Screwed to the outside of an acrylic wall, this bracket carries the pivot of a draw-latch lever and stops the lever at both ends of its swing. The pivot is a 2 mm rivet, 7 mm out from the wall and 5 mm behind the wall's front edge; M3 screws enter the wall 7, 14 and 21 mm behind the rivet, and the latch pulls forward with up to 145 N. The lever's two flanges are 14 mm apart inside and 16 outside and must straddle the bracket; shut, the lever leans 18° toward the wall and their edges come to rest 6 mm closer to the wall than the rivet, and the lever then swings out by 120°. The web that joins the flanges runs 4.5 mm outside the rivet and ends square to the lever, in line with the rivet; this end meets the open stop. It lives in refrigerators and is washed; 3,000 are needed yearly.

Two ears must hold the rivet inside the lever, and a flat plate must meet the lever's edges. Both come from one piece of 1 mm stainless sheet, laser-cut and bent up twice. It resists damp, and its face lies exactly 6 mm below the rivet.

The ears measure 13.6 mm across, which leaves 0.2 mm to each flange. Half the pull on each gives 72.5 / (2 × 1) = 36 N/mm² of bearing pressure at the rivet. The plate behind them is 17 mm wide, so both flanges land on it.

The rivet sits 7 mm out and tips the bracket forward. A toe reaching 5 mm ahead of the rivet presses on the wall and takes that. The ears continue along the toe with a sloping shoulder, where the lever lands at 120°. The screw holes are offset by 0.2 mm so that the pulled plate bears on its screws at once.

The model, in build123d:

```python
"""Latch base."""

from math import radians, tan
from build123d import *

SHEET_T = 1  # the bracket's sheet
FORM_R = SHEET_T
RIVET_D = 2
RIVET_PLAY = 0.2
RIVET_H = 7
EARS_W, EAR_R, PLATE_W, PLATE_FROM, PLATE_TO, PLATE_R = 13.6, 3.5, 17, 5, 25, 2  # the base
BASE_SCREWS, TOE = (7, 14, 21), 5
LEVER_TILT = 18
LEVER_OPEN = 120
NOSE_W = EARS_W - 2 * (SHEET_T + FORM_R)
M3 = 3
M3_CLEAR = 3.4


def arch(width, height, radius):
    """An outline that is square below and rounded above."""
    with BuildSketch() as outline:
        Rectangle(width, height, align=(Align.CENTER, Align.MIN))
        fillet(outline.vertices().group_by(Axis.Y)[-1], radius)
    return outline.sketch


def channel(width, height, thickness, radius):
    """Section of a sheet bent into an inverted U."""
    return arch(width, height, radius + thickness) - arch(width - 2 * thickness, height - thickness, radius)


def base_plate():
    with BuildSketch() as plate:
        with Locations(((PLATE_FROM + PLATE_TO) / 2, 0)):
            RectangleRounded(PLATE_TO - PLATE_FROM, PLATE_W, PLATE_R)
        with Locations((-TOE, 0)):
            Rectangle(TOE + PLATE_FROM, NOSE_W, align=(Align.MIN, Align.CENTER))
        with Locations([(x - (M3_CLEAR - M3) / 2, 0) for x in BASE_SCREWS]):  # the pulled base bears on its screws
            Circle(M3_CLEAR / 2, mode=Mode.SUBTRACT)
    return plate.sketch


def base_side():
    """An ear, seen along the rivet. The open lever lands on the shoulder of its toe."""
    shoulder = RIVET_H + TOE / tan(radians(LEVER_OPEN - LEVER_TILT))
    with BuildSketch() as side:
        Polygon((-TOE, 0), (EAR_R, 0), (EAR_R, RIVET_H), (0, RIVET_H), (-TOE, shoulder), align=None)
        with Locations((0, RIVET_H)):
            Circle(EAR_R)
        with Locations((RIVET_PLAY / 2, RIVET_H)):  # the pulled rivet bears on the front of its hole
            Circle((RIVET_D + RIVET_PLAY) / 2, mode=Mode.SUBTRACT)
    return side.sketch


with BuildPart() as base:
    with BuildSketch(Plane.YZ), Locations(Location((0, RIVET_H + EAR_R), 180)):
        add(channel(EARS_W, RIVET_H + EAR_R, SHEET_T, FORM_R))
    extrude(amount=TOE, both=True)
    extrude(Plane.XZ * base_side(), EARS_W, both=True, mode=Mode.INTERSECT)
    extrude(base_plate(), SHEET_T)

result = base.part
```
